- Fixed outer guide of a sprung robot shank; 500 a year. Datum: its rear end face.
- Held in a split clamp for 20 mm h9, jaws up to 30 mm wide.
- A 14.4 mm hard-anodised shaft slides in it. The shaft's inner end stands 25 mm from the datum when extended and 5 mm when home.
- Three pins, 2 × 16 mm, bonded into the sleeve, hold the shaft against 3.8 N m of twist. Their axes lie on a 15.1 mm circle, 120° apart, and their front ends are 47.3 mm from the datum.
- A guide bush for the shaft's tail has an 11.96 mm body under 4 mm long and a 14 mm flange, whose underside sits 4 mm from the datum.
- A collar, 18.3 mm bore and 7.5 mm deep, covers the front from 40 mm on, bonded with retaining compound.
- An 18 mm cap flange strikes the datum face with about 3 kN. The bush passes on 200 N.
- Greased, in lint.

The clamp, the shaft and the pins' circle all need to share one axis, so this is a turned piece in 6061-T6, hard anodised for the sliding bore. The outside is turned to 19.95 mm, because the coating adds up to 0.025 mm and h9 allows nothing above 20.

The three key holes, 2.05 mm and 16.5 mm deep, are drilled while the bar is still solid; a drill would wander if it broke into an open bore. The 14.5 mm guide bore then opens them. Their centres lie 0.3 mm outside its wall, so each pin stays held by more than half its round and stands 0.7 mm into the bore.

The bore stops 4 mm short of the rear, where a 12 mm hole seats the bush. Both bores are cut in one chucking. The cap strikes the ring between 12 and 18 mm: 3 kN on 141 mm² is 21 MPa. In front, an 18.22 mm spigot 7.3 mm long takes the collar.

CAD program (CadQuery, mm):

```python
"""Sleeve."""

from math import radians, tan
import cadquery as cq

DRILL_POINT = 140
COATED_FIT = 0.08
LEAD_IN = 0.3
SHANK_D = 20 - 0.05
SLEEVE_L = 40
SHAFT_D = 14.5
GROOVE_ANGLES = (90, 210, 330)
COLLAR_BORE = 18.3
SPIGOT_L = 7.3
KEY_HOLE = 2.05
KEY_DRILL = 16.5
KEY_CIRCLE = 15.1
BUSH_D = 12
BUSH_L = 4
GUIDE_L = SLEEVE_L + SPIGOT_L - BUSH_L


def point(d):
    """The length of a drill's point."""
    return d / 2 / tan(radians(DRILL_POINT / 2))


def drilled(d, depth, origin):
    """The cutter of a blind hole that ends in the drill's point, down from the origin."""
    return (
        cq.Workplane("XZ", origin=origin)
        .polyline([(0, 0), (d / 2, 0), (d / 2, -depth), (0, -depth - point(d))])
        .close()
        .revolve(360, (0, 0), (0, 1))
    )


spigot, top = (COLLAR_BORE - COATED_FIT) / 2, SLEEVE_L + SPIGOT_L
sleeve = (
    cq.Workplane("XY")
    .circle(SHANK_D / 2)
    .extrude(SLEEVE_L)
    .faces("<Z")
    .edges()
    .chamfer(LEAD_IN)
    .union(cq.Workplane("XY").circle(spigot).extrude(top).faces(">Z").edges().chamfer(LEAD_IN)
           .intersect(cq.Workplane("XY", origin=(0, 0, SLEEVE_L / 2)).circle(SHANK_D).extrude(top)))
)

# Key holes; guide bore, which opens them; seat of the bush
sleeve = (
    sleeve.faces(">Z")
    .workplane(origin=(0, 0, top))
    .cboreHole(BUSH_D, SHAFT_D, GUIDE_L)
    .faces(">Z")
    .edges(cq.selectors.RadiusNthSelector(0))
    .chamfer(LEAD_IN)
)
key_hole = drilled(KEY_HOLE, KEY_DRILL, (KEY_CIRCLE / 2, 0, top))
for angle in GROOVE_ANGLES:
    sleeve = sleeve.cut(key_hole.rotate((0, 0, 0), (0, 0, 1), angle))

result = sleeve
```
